Eight sample tubes ride in this piece at 7,500 rpm, and their tips must see at least 2,500 × g. Each has a 10.8 mm body, a 13 mm rim and its tip 39 mm below the rim; full, it weighs 3.2 g and pulls outward with about 77 N.

The piece drops onto a hub and is pulled off by hand. From the top of the hub's collar, the hub offers a centring cone 20 mm across at its foot, 20° a side and 2.2 mm high, then a head that ends 12.5 mm up. At its top the head measures 12 mm across two flats by 15.5 mm, with corners on a 17.5 mm circle and 0.5° of draft. Two sprung beads, 2.4 mm wide, reach 8.45 mm from the axis and bear down 9.8 mm up. The bowl around it has a radius of 58.5 mm and its floor lies 20.5 mm below the collar. Leaks are wiped off with 70% ethanol. 20,000 are needed a year.

At 7,500 rpm, 2,500 × g needs a tip radius of 40 mm. Holes tilted 45° with mouths at 23.5 mm put the tips at 51 mm, which gives 3,200 × g and stays inside the bowl.

The piece is an ABS moulding. Its sloping wall is 4 mm thick and square to the tubes, and each rim rests on both sides of its 11 mm hole. The two mould halves meet inside the slanted holes, whose sides are eased underneath to draw without slides.

One hole alone would leave the tube to swing outward, so a hollow saddle, 6.5 mm wide, backs each tube under the skirt. Eight 2.2 mm webs between the holes tie skirt to dish.

The boss has 0.1 mm of play on the hub's head and stands 0.5 mm off the collar, so only the cone centres it and sets its height. The beads spring out over ledges in the boss and hold it down.

CAD program (build123d, mm):

```python
"""Rotor. Z = 0 lies 77.5 mm below the top of the hub's collar."""

from math import radians, tan
from build123d import *

draft = 0.7
places = 8
tube_hole = 11
tube_r = 23.5
tube_z = 90
tube_tilt = 45
tube_at, lead_in = Pos(0, tube_r, tube_z) * Rot(X=tube_tilt), 0.2
hub_z, hub_top, hub_flats, hub_l, hub_d, hub_play = 77.5, 90, 12, 15.5, 17.5, 0.1
bead_w = 2.4
bead_h = 0.6
bead_z = 87.3
skirt_z = 84.3
cone_d, cone_h, cone_angle, rotor_z, dish_z, saddle_w, web_t = 20, 2.2, 20, hub_z + 0.5, 80.5, 6.5, 2.2


def post(at, d, z0, z1, taper=draft):
    """A drafted boss or core pin: d across at z0, wider toward z1."""
    h = abs(z1 - z0)
    plane = Plane((*at, z0), z_dir=(0, 0, z1 - z0))
    return Solid.make_cone(d / 2, d / 2 + h * tan(radians(taper)), h, plane) if taper else Solid.make_cylinder(d / 2, h, plane)


def pad(at, w, l, z0, z1, taper=draft, turn=0):
    """A drafted rib or pocket: w by l at z0, wider toward z1."""
    h = abs(z1 - z0)
    grow = h * tan(radians(taper))
    wedge = Solid.make_wedge(w, h, l, -grow, -grow, w + grow, l + grow) if taper else Solid.make_box(w, h, l)
    return Pos(*at, z0) * Rot(Z=turn) * Rot(X=90 if z1 > z0 else -90) * Pos(-w / 2, 0, -l / 2) * wedge


def prism(points, x0, x1):
    """A side profile (y, z), drawn along X."""
    return Solid.extrude(Face(Wire.make_polygon([(x0, y, z) for y, z in points])), (x1 - x0, 0, 0))


def hub_head(gap):
    """Two flats that drive the rotor, between round corners."""
    return pad((0, 0), hub_flats + 2 * gap, hub_l + 2 * gap, hub_top, hub_z, 0.5) & post((0, 0), hub_d + 2 * gap, hub_top, hub_z, 0.5)


def hub_cone(height):
    # The rotor seats and centres on this cone alone
    return post((0, 0), cone_d, hub_z, hub_z + height, -cone_angle)


def tube_bore():
    """A slanted hole with a lead-in. Beyond the dish it hollows the saddle."""
    # Its sides are eased underneath, so that it draws from the mould
    ease = [Pos(s * 2.5, -0.7, -4.2) * Rot(X=90) * Solid.make_sphere(3.5) for s in (-1, 1)]
    return tube_at * (post((0, 0), tube_hole, -lead_in, -20, 0) + post((0, 0), tube_hole, -lead_in, 1, 40) + ease)


def tube_saddle():
    # A pad under the skirt, in line with the hole: the spinning tube lies in its hollow
    return prism([(26, 90), (33, skirt_z), (41, skirt_z), (32, 94)], -9, 9) & pad((0, 35), saddle_w, 20, skirt_z, 97, 0.5)


def rotor_web():
    # Between two holes, it ties the skirt to the dish
    return prism([(19, dish_z + 0.2), (38.5, skirt_z + 0.1), (31, 94)], -9, 9) & pad((0, 30), web_t, 30, dish_z, 97, 0.5)


with BuildPart() as rotor:
    with BuildSketch(Plane.XZ) as half:
        Polygon((0, rotor_z), (12.2, rotor_z), (12.3, dish_z), (19.6, dish_z), (30.2, 91.1), (37.2, skirt_z), (42.5, skirt_z), (42.4, 85.8),
                (34.8, 92.6), (34.2, 97), (30.5, 97), (17, 83.5), (10.3, 83.5), (10.1, 89), (0, 89), align=None)
        fillet(half.vertices().group_by(Axis.Y)[-1], 2.2)
        fillet(half.vertices().filter_by(lambda v: v.Y == 89 and v.X > 0), 0.6)
        fillet(half.vertices().sort_by_distance((30, 91))[0], 1.5)
    revolve(axis=Axis.Z)
    with PolarLocations(0, places, 180 / places):
        add(rotor_web())
    with PolarLocations(0, places):
        add(tube_saddle())
        add(tube_bore(), mode=Mode.SUBTRACT)
    add([hub_head(hub_play), hub_cone(cone_h + 0.4)], mode=Mode.SUBTRACT)
    add(pad((0, 0), bead_w + 1.2, hub_l + 2 * (hub_play + bead_h + 0.15), bead_z, hub_top, 0), mode=Mode.SUBTRACT)  # ledges for the hub's beads
    with Locations((-13, 0, 84.5), (13, 0, 84.5)):
        Sphere(1.6, mode=Mode.SUBTRACT)

result = rotor.part
```
